- Joins a robot arm's shoulder drive to the neighbouring link.
- Origin: floor of the link's socket; plus is toward the drive.
- Socket: 144 mm bore, 16 mm deep, with a 4.3 mm dowel hole on a 136 mm circle at 0°. Twenty-four M6 radial threads, 7 mm above the floor, every 15° from 7.5°.
- Drive bearing: inner ring's face at 22, bore 106 mm, 129.8 mm across, twenty M4 threads on a 116 mm circle from 9°. The outer ring, from 130 mm, turns separately; so do its screw heads, 7 mm across on a 142 mm circle, at 18 to 22.
- Torque sensor: a disc 125.95 mm across at 7 to 18, held by the same M4 screws, with a 3.3 mm dowel hole on their circle at 0°. Its 64 mm hub carries an O-ring at 19.5 to 21.5.
- The gear begins at 24.
- Loads: 600 N m twist, 480 N m tilt.
- Gear grease inside, dust outside.
- 300 a year.

The flange passes the whole joint load through a thin ring, so it is 7075, turned so that its pilots share one axis.

The outside is 143.9 mm, and the socket only guides it. Opposite the link's threads are 24 conical seats, 7.5 mm above the floor. Cone-point screws, 0.5 mm lower, press on the lower flank and wedge the flange down. At an estimated 1.8 kN each, the faces stay shut up to 43.2 kN x 0.136 m / 4 = 1,470 N m, three times the tilt.

A 105.985 mm pilot slides into the bearing, so fitting it puts no press force on the rollers. The sensor lies in a 126 mm recess. Its screws pass through a 4 mm web into the inner ring and clamp all three, each holding 600 / (0.058 x 20) = 520 N by friction.

Toward the drive the rim steps in to 134 mm and clears the turning screw heads by 0.5 mm. A groove takes an O-ring against the socket, and the 64.3 mm bore seals on the hub's.

The model, in build123d:

```python
"""Heavy output flange. The floor of the link's socket lies at z = -17; plus is toward the drive."""

import math
from dataclasses import dataclass
from functools import cache
from build123d import *

SEAM_GAP = 1
LEAD_IN = 0.5
ROLLER_PLAY = 0.015
SOCKET_PLAY = 0.1
LINK_DRAW = 0.5
CONE_PILOT = (2, 3.5)
DOWEL_FIT = 0.02
DOWEL_ROOM = 0.3  # round a dowel that only clocks a piece which a pilot centres
HEAD_SUNK, RECESS_CONE, RECESS_FLOOR = 0.3, 1.2, 0.5
PITCH = {2: 0.4, 2.5: 0.45, 3: 0.5, 4: 0.7, 5: 0.8, 6: 1, 8: 1.25}
CLEAR = {2: 2.4, 2.5: 2.9, 3: 3.4, 4: 4.5, 5: 5.5, 6: 6.6, 8: 9}
HEAD = {2: 3.8, 2.5: 4.5, 3: 5.5, 4: 7, 5: 8.5, 6: 10, 8: 13}  # ISO 4762


@dataclass(eq=False)
class Core:
    """The shaft, bearings, encoders and boards that the three joints of the arm, or of the wrist, have in common"""

    name: str
    ball: str
    shaft_d: int
    ball_d: int
    ball_w: int
    seal_d: int
    seal_w: int
    tail: str
    tube_d: int
    tail_d: int
    post_pcd: int
    ring_d: int
    board_d: int
    windows: tuple  # diameters between which the sensor's spokes run
    sensor_board: tuple
    ear_pcd: int
    lead_hole: int

    def __post_init__(c):
        c.end_d, c.shoulder_d, c.rotor_bore, c.ring_bore = c.shaft_d - 1, c.shaft_d + 2.5, c.shaft_d + 3, c.tail_d + 3
        c.tube_bore = c.tube_d - 2 * TUBE_WALL
        c.liner_d = c.tube_bore - 0.2


@dataclass(eq=False)
class Drive:
    """A size of joint cartridge; z runs from the shell's mouth toward its cap"""

    name: str
    gear: int
    ratio: int
    rated: int
    peak: int
    motor_nm: float
    brake_nm: float
    screw: int
    screws: int
    roller_bore: int
    roller_split: int
    roller_d: int
    roller_w: int
    register_d: int
    rim_l: int
    outer_pcd: int
    inner_pcd: int
    mouth_d: float
    body_d: int
    tail_d: int
    spline_d: int
    spline_w: float
    spline_pcd: int
    gear_screw: int
    cup_d: int
    cup_l: float
    hub_d: int
    hub_pcd: int
    hub_screw: int
    hub_screws: int
    flange_d: int
    flange_l: int
    dish_d: int
    collar_d: int
    links: int
    link_screw: int
    end_pcd: int
    sensor_d: int
    sensor_t: int
    spoke_w: int
    coil_room: int
    stator_d: int
    stator_bore: int
    stack: int
    winding: int
    rear_pcd: int
    brake_d: int
    brake_w: int
    shaft_post: int
    core: Core
    lengths: dict
    grams: dict
    train: object = None  # the size whose motor, gear and brake it has, if not its own

    def __post_init__(m):
        c, m.train = m.core, m.train or m
        m.z_seat = 1  # the sensor's rim on the output flange
        m.z_sensor = m.z_seat - m.sensor_t
        m.z_clamp = m.z_sensor - LINER_PROUD * (c is WRIST)  # gives the wrist's wires more length to twist in
        m.z_link = -(m.flange_l + SEAM_GAP) / 2 - 1
        m.z_roller = m.screw + 1
        m.z_collar = m.z_roller + m.roller_w
        m.z_ledge = m.z_collar + m.rim_l
        m.z_cup = m.z_roller + 2
        m.z_shim = m.z_cup - SHIM
        m.z_nut = m.z_cup + CUP_BOSS
        m.z_gear = m.z_cup + m.cup_l
        m.z_nose = m.z_gear - m.spline_w - SHAFT_NOSE
        m.z_seal = m.z_gear + 1.5
        m.z_ball = m.z_seal + c.seal_w + SEAL_WEB
        m.z_wall = m.z_ball + c.ball_w
        m.z_stack = m.z_wall + 1 + m.winding
        m.z_rear_ball = m.z_stack + m.stack + m.winding + 1
        m.z_rear = m.z_rear_ball + 2
        m.z_plate = m.z_rear + c.ball_w
        m.z_tail = m.z_plate + m.brake_w + 2  # the tail bearing's seat
        m.z_ring = m.z_tail + RING_SEAT
        m.z_reader = m.z_ring + RING_W + 2
        m.z_board = m.z_reader + BOARD + BOARD_POST
        m.post = round(m.z_reader - m.z_plate)
        m.stud = min(POST_STUD, c.ball_w - 1)  # a standoff's stud ends inside the rear plate, clear of the motor housing
        m.ledge = 3 * m.screw + 3
        m.rim_bore = m.inner_pcd - HEAD[m.screw] - 3.5
        m.lead_r = (m.coil_room + m.stator_d) / 4
        m.brake_pcd = m.brake_d - 7


CUP_BOSS = 3
BOARD = 1.6
BOARD_POST = 8
POST_STUD = 5
SHIM = 0.2
TUBE_WALL = 1
LINER_PROUD = 8
RING_W = 5
RING_SEAT = 2
O_RING_GROOVE = 1.15
SHAFT_NOSE = 3
SEAL_WEB = 1
LINK_DOWEL = (4, 10, 4.5)
ARM = Core("Arm", ball="6805", shaft_d=25, ball_d=37, ball_w=7, seal_d=32, seal_w=4, tail="6803", tube_d=17, tail_d=26,
           post_pcd=86, ring_d=48, board_d=96, windows=(68, 84), sensor_board=(61, 84), ear_pcd=92, lead_hole=10)
WRIST = Core("Wrist", ball="6803", shaft_d=17, ball_d=26, ball_w=5, seal_d=24, seal_w=3, tail="6801", tube_d=12, tail_d=21,
             post_pcd=61, ring_d=34, board_d=70, windows=(32, 45), sensor_board=(29, 47.6), ear_pcd=54, lead_hole=8)
HEAVY = Drive("Heavy", gear=40, ratio=160, rated=382, peak=600, motor_nm=3.1, brake_nm=3, screw=4, screws=20,
              roller_bore=106, roller_split=130, roller_d=150, roller_w=21, register_d=135, rim_l=36, outer_pcd=142, inner_pcd=116, mouth_d=150.6, body_d=132, tail_d=128,
              spline_d=135, spline_w=17, spline_pcd=120, gear_screw=6, cup_d=103, cup_l=50, hub_d=64, hub_pcd=48, hub_screw=6, hub_screws=10,
              flange_d=144, flange_l=17, dish_d=128, collar_d=159, links=24, link_screw=6, end_pcd=0, sensor_d=126, sensor_t=11, spoke_w=10,
              coil_room=103, stator_d=115, stator_bore=70, stack=20, winding=7, rear_pcd=122, brake_d=78, brake_w=19, shaft_post=25, core=ARM,
              lengths={"bearing": 65, "keeper": 28, "sensor": 20, "gear": 28, "hub": 22, "rear": 12, "brake": 25, "link": 8},
              grams={"stator": 980, "rotor": 340, "spline": 740, "cup": 160, "cam": 800, "inner": 600, "outer": 690, "brake": 480, "disc": 70})


@dataclass(eq=False)
class Holes:
    """Like holes. Each place lies in the face, its z pointing out of the piece."""

    name: str
    places: list
    d: float
    depth: float
    thread: float = 0  # tapped length
    pitch: float = 0
    counterbore: tuple = ()  # diameter, depth
    countersink: float = 0
    through: bool = False
    reamed: bool = False
    recessed: bool = False  # the countersink lies in the point of a drilled recess
    above: float = 0  # metal that stands above the place
    tip: float = 140  # the drill's point angle

    def __post_init__(h):
        h.pitch = h.pitch or PITCH.get(h.d, 0)
        h.drill = round(h.d - h.pitch, 2) if h.thread else h.d
        h.seats = [p * Pos(0, 0, -h.counterbore[1] if h.counterbore else -HEAD_SUNK * bool(h.countersink)) for p in h.places]


DOWN = Rot(180, 0, 0)


def ring(pcd, count, z, start=0, down=False):
    """Places on a bolt circle, facing up or down."""
    return [Rot(0, 0, start + 360 * k / count) * Pos(pcd / 2, 0, z) * (DOWN if down else Pos()) for k in range(count)]


def outward(r, angle, z):
    return Rot(0, 0, angle) * Pos(r, 0, z) * Rot(0, 90, 0)


def around(r, count, z):
    """Places round a cylinder, facing out, half a step off the x axis."""
    return [outward(r, 360 * (k + 0.5) / count, z) for k in range(count)]


def tapped(name, places, d, length):
    return Holes(name, places, d, length + 3 * PITCH[d], thread=length)


def half_section(points, plane=Plane.XZ):
    with BuildSketch(plane) as sketch:
        Polygon(*points, align=None)
    return sketch.sketch


def steps(*corners):
    """A turned outline from (diameter, z) corners; a third number chamfers that corner."""
    points = [Vector(c[0] / 2, c[1]) for c in corners]
    outline = []
    for k, (corner, point) in enumerate(zip(corners, points)):
        beside = (points[k - 1], points[(k + 1) % len(points)])
        outline += [point + (other - point).normalized() * corner[2] for other in beside] if len(corner) > 2 else [point]
    return [(p.X, p.Y) for p in outline]


def drill(groups):
    for h in groups:
        point = 0 if h.through else h.drill / 2 / math.tan(math.radians(h.tip / 2))
        outline = [(0, -h.depth - point), (h.drill / 2, -h.depth)]
        if h.thread:
            outline = outline + [(h.drill / 2, -h.thread), (h.d / 2, -h.thread)] if h.thread < h.depth else [(0, -h.depth), (h.d / 2, -h.depth)]
        if h.counterbore:
            outline += [(h.d / 2, -h.counterbore[1]), (h.counterbore[0] / 2, -h.counterbore[1])]
        if h.countersink:
            rim = [(h.countersink / 2 - RECESS_CONE, -RECESS_CONE), (h.countersink / 2, -RECESS_FLOOR)] if h.recessed else [(h.countersink / 2, 0)]
            outline += [(h.d / 2, (h.d - h.countersink) / 2), *rim]
        flare = h.above + 0.2 if h.countersink and not h.recessed else 0
        outline += [(outline[-1][0] + flare, h.above + 0.2), (0, h.above + 0.2)]
        with BuildPart(mode=Mode.PRIVATE) as bit:
            revolve(half_section(outline), Axis.Z)
        add([place * bit.part for place in h.places], mode=Mode.SUBTRACT)


def link_dowel(m, mouth=Pos()):
    """The hole in a link's seat for the dowel that clocks it on an output flange"""
    d, _, proud = LINK_DOWEL
    return Holes("link dowel", [mouth * p for p in ring((m.dish_d + m.flange_d) / 2, 1, -m.flange_l, 90 / m.links * bool(m.end_pcd))], d + DOWEL_ROOM, proud + 0.5)


def turned(outline, holes=()):
    with BuildPart() as piece:
        revolve(half_section(outline), Axis.Z)
        drill(holes)
    return piece.part


FLANGE_GROOVE = (-3.75, -1.75)  # between the seam and the link screws


def output_flange_outline(m):
    d, groove, boss, pilot = m.flange_d - SOCKET_PLAY, m.flange_d - 2 * O_RING_GROOVE, m.outer_pcd - HEAD[m.screw] - 1, m.roller_bore - ROLLER_PLAY
    front, back, bore = -m.flange_l, m.z_roller + 1.5, m.hub_d + 0.3
    return steps((m.dish_d, front, 0.3), (d, front, LEAD_IN), (d, FLANGE_GROOVE[0]), (groove, FLANGE_GROOVE[0]), (groove, FLANGE_GROOVE[1]), (d, FLANGE_GROOVE[1]),
                 (d, 0), (boss, 0), (boss, m.z_roller - 0.6),
                 (m.roller_split - 2, m.z_roller - 0.6), (m.roller_split - 2, m.z_roller), (pilot, m.z_roller), (pilot, back, 0.3), (bore, back), (bore, m.z_seat + 0.5, LEAD_IN),
                 (m.rim_bore, m.z_seat + 0.5), (m.rim_bore, m.z_seat), (m.sensor_d, m.z_seat), (m.sensor_d, -m.screw - 1, 0.3), (m.dish_d, -m.screw - 1))


def link_seats(m):
    """The draw is over twice what the two jigs can stray, so every screw bears on the flank that pulls the flange down."""
    places = around((m.flange_d - SOCKET_PLAY) / 2, m.links, m.z_link + LINK_DRAW)
    return [Holes("link screws", places, *CONE_PILOT, countersink=m.link_screw, tip=118)] * bool(m.link_screw)


def output_flange_holes(m):
    floor, (d, length, proud) = m.z_roller - m.z_seat, LINK_DOWEL
    holes = [Holes("sensor screws", ring(m.inner_pcd, m.screws, m.z_seat, 180 / m.screws, down=True), CLEAR[m.screw], floor, through=True),
             Holes("sensor dowel", ring(m.inner_pcd, 1, m.z_seat, down=True), 3 - DOWEL_FIT, floor, through=True, reamed=True),
             Holes("link dowel", [p * DOWN for p in link_dowel(m).places], d - DOWEL_FIT, length - proud + 0.5, reamed=True)]
    return holes + [tapped("end screws", ring(m.end_pcd, m.links, -m.flange_l, down=True), m.screw, 2 * m.screw + 0.5)] * bool(m.end_pcd)


@cache
def make_output_flange(m):
    return turned(output_flange_outline(m), output_flange_holes(m) + link_seats(m))


result = make_output_flange(HEAVY)
```
